- Wall between liquid and motor in a small spray pump; a magnet outside turns one inside.
- Datum: pump axis at the pump body's joint face; z toward the motor.
- Pump body: 57 mm bore, an O-ring in a groove 60 to 65.4 mm across, four 3.5 mm screws on a 76 mm circle.
- Inside: magnet 26 mm across, z 5 to 19; the impeller's hub ends at z 20.4. It spins on a fixed 6 mm ceramic pin that must be held at the closed end; the pin has two grooves there, 0.2 mm deep.
- Outside: ring magnet with a 33 mm bore, z 5 to 19; its rotating carrier closes at z 30.
- Magnets pull better the thinner the gap. The wall must not conduct.
- 2 bar against a shut valve; pesticides; 8,000 rpm.
- 6,000 a year.

Between the magnets there are 3.5 mm on the radius, for the wall and a running gap on both sides. Injection-moulded PP-GF30 resists the chemicals and carries no eddy currents.

The inside radius is 14 mm at the mouth and drafts by 1 degree, which leaves 0.67 mm beside the inner magnet's far end. The wall is about 1.8 mm, and clears the outer magnet by 0.7 mm. At 2 bar the hoop stress is 0.2 × 14 / 1.8 = 1.6 MPa.

The closed end is 2 mm thick, with a boss behind it for the ceramic pin. The bore is 6 mm deep and 0.065 mm under the pin's size. A press fit alone would slacken as the PP creeps, so the pin is pressed in hot: the plastic flows into its two grooves and holds it. The boss ends at z 29, 1 mm short of the rotating carrier.

A 3 mm flange covers the O-ring, so one static seal closes the pump. A 2 mm deep ring below it enters the pump body's bore and centres the cup. The mould parts at the flange.

The model, in CadQuery:

```python
"""Pump cup. Parts the liquid from the drive magnet, and holds the ceramic pin.
Here z = 0 is the pump's inlet face; the joint face, the brief's datum, lies at z = 33."""

import math
import cadquery as cq

DRAFT = 1
TAPPING_CLEAR = 3.9
VOLUTE_L = 33
VOLUTE_R = 28.5
VOLUTE_RIM = 35
PUMP_PCD = 76
CAN_R, CAN_END, CUP_T, CERAMIC_D = 14, 54, 3, 6


def tan(degrees):
    return math.tan(math.radians(degrees))


def polar(radius, degrees):
    return radius * math.cos(math.radians(degrees)), radius * math.sin(math.radians(degrees))


def bolt_circle(diameter, count, start=0):
    return [polar(diameter / 2, start + 360 * k / count) for k in range(count)]


def turned(points):
    """Revolves (r, z) points about the z axis."""
    return cq.Workplane("XZ").polyline(points).close().revolve(360, (0, 0), (0, 1))


def boss(radius, start, end, draft=DRAFT):
    """An upright cone that has its radius at start and narrows toward end."""
    return turned([(0, start), (radius, start), (radius - abs(end - start) * tan(draft), end), (0, end)])


PUMP_SCREWS = bolt_circle(PUMP_PCD, 4, 45)

pump_flange = cq.Sketch().circle(VOLUTE_RIM).push(PUMP_SCREWS).circle(5).reset().clean()

cup = (
    cq.Workplane("XY", origin=(0, 0, VOLUTE_L))
    .placeSketch(pump_flange)
    .extrude(CUP_T, taper=DRAFT)
    .union(turned([(VOLUTE_R - 2, VOLUTE_L), (VOLUTE_R - 1.9, VOLUTE_L - 2), (VOLUTE_R - 0.5, VOLUTE_L - 2), (VOLUTE_R - 0.1, VOLUTE_L)]))
    .union(boss(CAN_R + 1.8, VOLUTE_L + CUP_T, CAN_END + 2))
    .union(boss(5, CAN_END + 2, CAN_END + 8))
    .cut(boss(CAN_R, VOLUTE_L, CAN_END))
    .cut(boss((CERAMIC_D - 0.065) / 2, CAN_END, CAN_END + 6, 0))
    .copyWorkplane(cq.Workplane("XY", origin=(0, 0, VOLUTE_L + CUP_T)))
    .pushPoints(PUMP_SCREWS)
    .hole(TAPPING_CLEAR)
)

result = cup
```
